This cover holds a robot vacuum's left wheel arm down in the chassis. Datum: robot centre on the floor; x left, y rearward, z up; mm.

- Wheel: 70 diameter, x 108 to 126, axle at y 9.5, z 35.
- Arm: x 127 to 141.5, radius 16 round the axle; pivot at y −46.5, z 35. It swings down 26.5° and needs a stop at each end.
- Pivot: 28.4 sleeve, x 121 to 127; 8 trunnion, x 141.5 to 146.3. The chassis carries both from below.
- Spring lever on the arm: x 140.2, 2.6 thick, 8 wide, its eye 31.5 from the pivot, leaning 13° forward at rest. Its spring pulls 18.7 N; the rear hook sits at y 24, z 65.7.
- Drop switch: holes 6.5 apart about x 135.6, y −30.2; seat z 56.1.
- Chassis floor z 27.5, with screw pilots at (131, −68.3), (137, 33.5), (111, 52.5). Shell above: z 73.8.

Worst wheel load 41 N. 60,000 a year.

Everything goes in from below, so this is an open-bottomed ABS moulding that draws straight off its core: a round hood over the wheel joined to a lower box over the arm.

The hood's inside radius is 36.5 mm, 1.5 more than the tyre's. With a 2.15 mm wall it tops out at 73.65, just under the shell. Arched notches in the box's walls close over the sleeve and the trunnion with about 0.1 mm of play.

A pad under the roof reaches down to z 51.0 above the axle and stops the arm at ride height. The lever passes through a slot in the roof, 3.4 mm wide, whose rear end stops it at 26.5 degrees.

The spring hooks behind the first prong of a fork on the roof. The fork's foot is 2.8 x 9.1 mm, so 18.7 N at 11.4 mm bends it with 213/38.6 = 5.5 MPa, low enough for a lasting load on ABS. Two small posts carry the switch, and three 2 mm feet take the screws.

CAD program (CadQuery, mm):

```python
"""Left wheel housing."""

import math
import cadquery as cq

DRAFT = 1
DEEP_DRAFT = 0.6
CLEAR = 3.2
TINY_PILOT, TINY_BOSS = 1.35, 4  # for the 1.7 screws of the switches
FLOOR = 25
FLOOR_TOP = 27.5
WHEEL_STAGES = [(0.5, 13, 36), (0.5, 14, 38), (0.6, 13, 38), (0.7, 12, 32)]  # 58.6 to 1
CASE_H = 14.5
TYRE_D = 70
ARM_X, PIVOT_Y, AXLE_Z, DROP = 127, -46.5, TYRE_D / 2, 26.5  # DROP: degrees to the fully hanging wheel
ARM_END_R = 16
SLEEVE_R = 14.2
TRUNNION_R = 4
HORN, HORN_LEAN, HORN_R, HORN_T = 31.5, 13, 4, 2.6  # the spring's lever
PRONG = 3.6
HOOD_X, ARM_BOX_X, ARM_BOX_Y, ARM_ROOF = (107, 127.2), (126.7, 144), (-62.4, 27.5), 52.3
HOUSING_SCREWS, ANCHOR_Y = [(131, -68.3), (137, 33.5), (111, 52.5)], 20
SWITCH_PITCH = 6.5


def sin(angle):
    return math.sin(math.radians(angle))


def cos(angle):
    return math.cos(math.radians(angle))


def tan(angle):
    return math.tan(math.radians(angle))


def polar(radius, angle, centre=(0, 0)):
    return (centre[0] + radius * cos(angle), centre[1] + radius * sin(angle))


ARM = sum(module * (small + large) / 2 for module, small, large in WHEEL_STAGES)  # pivot to axle
AXLE_Y = PIVOT_Y + ARM
HORN_TIP = polar(HORN, 90 + HORN_LEAN)
SPRING_X, SPRING_Z = ARM_X + CASE_H - HORN_T / 2, AXLE_Z + HORN_TIP[1]
DROP_SWITCH = (135.6, PIVOT_Y + 16.35, ARM_ROOF + 3.8)


def level(z):
    return cq.Workplane("XY", origin=(0, 0, z))


def block(x0, x1, y0, y1, z0, z1, taper=DRAFT, radius=0):
    """A box from height z0 to z1; it narrows on the way by the draft."""
    outline = cq.Sketch().rect(x1 - x0, y1 - y0)
    if radius:
        outline = outline.vertices().fillet(radius).reset()
    plane = cq.Plane(origin=((x0 + x1) / 2, (y0 + y1) / 2, z0), xDir=(1, 0, 0), normal=(0, 0, z1 - z0))
    return cq.Workplane(plane).placeSketch(outline).extrude(abs(z1 - z0), taper=taper)


def arch(centre, radius, foot, x0, x1):
    """A circle whose sides run down to the height foot, spreading by the draft; it reaches from x0 to x1."""
    spread = radius / cos(DRAFT) + (centre[1] - foot) * tan(DRAFT)
    right, left = polar(radius, DRAFT, centre), polar(radius, 180 - DRAFT, centre)
    return (
        cq.Workplane("YZ", origin=(x0, 0, 0))
        .moveTo(*left)
        .lineTo(centre[0] - spread, foot)
        .lineTo(centre[0] + spread, foot)
        .lineTo(*right)
        .threePointArc(polar(radius, 90, centre), left)
        .close()
        .extrude(x1 - x0)
    )


wall, top = 2.15, ARM_ROOF + 2
lean = DROP - HORN_LEAN
stop = PIVOT_Y + (top - AXLE_Z) * tan(lean) + HORN_R / cos(lean)


def rooms(grow):
    hood = arch((AXLE_Y, AXLE_Z), TYRE_D / 2 + 1.5 + grow, FLOOR, 90, 150).intersect(
        block(HOOD_X[0] - grow, HOOD_X[1] + grow, -60, 70, FLOOR_TOP, 80, DEEP_DRAFT)
    )
    more = grow * 1.1
    arm_box = block(
        ARM_BOX_X[0] - more, ARM_BOX_X[1] + more,
        ARM_BOX_Y[0] - grow, ARM_BOX_Y[1] + grow,
        FLOOR_TOP, top if grow else ARM_ROOF,
        DEEP_DRAFT, 0.5 + grow,
    )
    return hood.union(arm_box)


housing = rooms(wall)
for (x, y), way in zip(HOUSING_SCREWS, (1, -1, -1)):
    lug = level(FLOOR_TOP).center(x, y + 2.25 * way).slot2D(4.5 + 2 * 3.8, 2 * 3.8, 90).extrude(2, taper=DRAFT)
    housing = housing.union(lug)
housing = housing.cut(rooms(0))

# the arm's upper stop
housing = housing.union(block(131, 138, AXLE_Y - 1, AXLE_Y + 1, ARM_ROOF + 0.5, AXLE_Z + ARM_END_R + 0.02))

# the spring hooks round this fork
housing = housing.union(
    block(SPRING_X - 1.4, SPRING_X + 1.4, ANCHOR_Y - 0.1, ANCHOR_Y + 9, top, SPRING_Z + 3.5, DEEP_DRAFT)
).cut(block(130, 150, ANCHOR_Y + PRONG, ANCHOR_Y + PRONG + 2.2, SPRING_Z + 4, SPRING_Z - 1))

screw, peg = ((DROP_SWITCH[0] + s * SWITCH_PITCH / 2, DROP_SWITCH[1]) for s in (-1, 1))
housing = (
    housing
    .union(level(top).pushPoints([screw, peg]).circle(TINY_BOSS / 2).extrude(DROP_SWITCH[2] - top, taper=DRAFT))
    .union(level(DROP_SWITCH[2]).pushPoints([peg]).circle(1.9 / 2).extrude(3))
    .cut(level(ARM_ROOF - 1).pushPoints([screw]).circle(TINY_PILOT / 2).extrude(DROP_SWITCH[2] - ARM_ROOF + 1))
)

# the horn's slot ends the drop
housing = housing.cut(
    block(
        SPRING_X - HORN_T / 2 - 0.4, SPRING_X + HORN_T / 2 + 0.4,
        PIVOT_Y - 11.5, stop,
        ARM_ROOF - 1, top + 1, 0,
    )
)

housing = (
    housing
    .cut(arch((PIVOT_Y, AXLE_Z), SLEEVE_R + 0.12, FLOOR, 120, ARM_BOX_X[0] + 1))
    .cut(arch((PIVOT_Y, AXLE_Z), TRUNNION_R + 0.1, FLOOR, ARM_BOX_X[1] - 1, 150))
    .cut(level(FLOOR).pushPoints(HOUSING_SCREWS).circle(CLEAR / 2).extrude(FLOOR_TOP + 2.5 - FLOOR))
)

result = housing
```
